A rover's rocker suspension passes its balancing force through a short link on each side, and this part is the link's middle. It joins two bought M8 male rod ends, both with right-hand threads, whose eye centres must be 130 mm apart and whose bores stand at right angles. Each rod end has 25 mm of thread, ending 42 mm from its eye centre, and takes a 4 mm jam nut. The link pushes and pulls with about 1.2 kN on a slope with the arm stretched out, and 2.5 kN in a jolt. Its length must be adjustable when the suspension is set level. It works outdoors in dust, and two are needed a year.

The force runs straight along the axis, so a round sleeve carries it. I turn it from 6061 bar, drill it 6.8 mm right through and tap it M8 from each end, 25 mm deep. A standard tap doesn't reach through 70 mm, and the rod ends don't need it. The program draws the hole 8 mm wide all the way, so the workshop drawing must give the 6.8 mm drill and the depth of both threads.

At 70 mm long it starts 30 mm from each eye centre. That leaves 12 mm of each rod end in the thread, one and a half diameters, and room outside for the jam nuts. The outside is 14 mm. Around the 8 mm thread this leaves 104 mm² of metal, so 2.5 kN makes 24 MPa.

Because both threads are right-hand, turning the sleeve doesn't change the length. One rod end has to be unbolted and turned instead, and half a turn moves it 0.6 mm. That is slower than a left-and-right-hand link, but it is done only when the suspension is levelled, and both rod ends are the same.

A plain round sleeve would give a spanner no hold, and could turn with a jam nut that is being tightened or loosened. So it has two flats at the middle of its length, 12 mm across and 10 mm long. The hole is only 6.8 mm there, so 108 mm² of metal is left, no less than around the thread.

CAD program (build123d, mm):

```python
"""Link sleeve."""

from build123d import *

LEAD_IN = 0.4  # chamfer on turned edges
LINK_L = 130
LINK_END = 30
FLATS, FLATS_L = 12, 10  # for a spanner: across them, and along the sleeve


def face_of(points):
    return Face(Wire.make_polygon([Vector(*p) for p in points]))


def half_section(points, edge=LEAD_IN):
    """The section of a round piece from (diameter, height) corners, with its outside corners chamfered."""
    pts = [Vector(d / 2, z) for d, z in points]
    turn = sum(a.cross(b).Z for a, b in zip(pts, pts[1:] + pts[:1]))
    out = []
    for a, b, c in zip(pts[-1:] + pts, pts, pts[1:] + pts[:1]):
        u, v = (b - a).normalized(), (c - b).normalized()
        sharp = edge and b.X > 0 and u.cross(v).Z * turn > 0 and abs(u.dot(v)) < 0.1 and min((b - a).length, (c - b).length) > 2.4 * edge
        out += [b - u * edge, b + v * edge] if sharp else [b]
    return face_of([(p.X, 0, p.Y) for p in out])


def sleeve(bore, outside, low, high, edge=LEAD_IN):
    return half_section([(bore, low), (outside, low), (outside, high), (bore, high)], edge)


with BuildPart() as p:
    revolve(sleeve(8, 14, 0, LINK_L - 2 * LINK_END), Axis.Z)
    with Locations([(s * (FLATS / 2 + 2), 0, LINK_L / 2 - LINK_END) for s in (-1, 1)]):
        Box(4, 14, FLATS_L, mode=Mode.SUBTRACT)

result = p.part
```
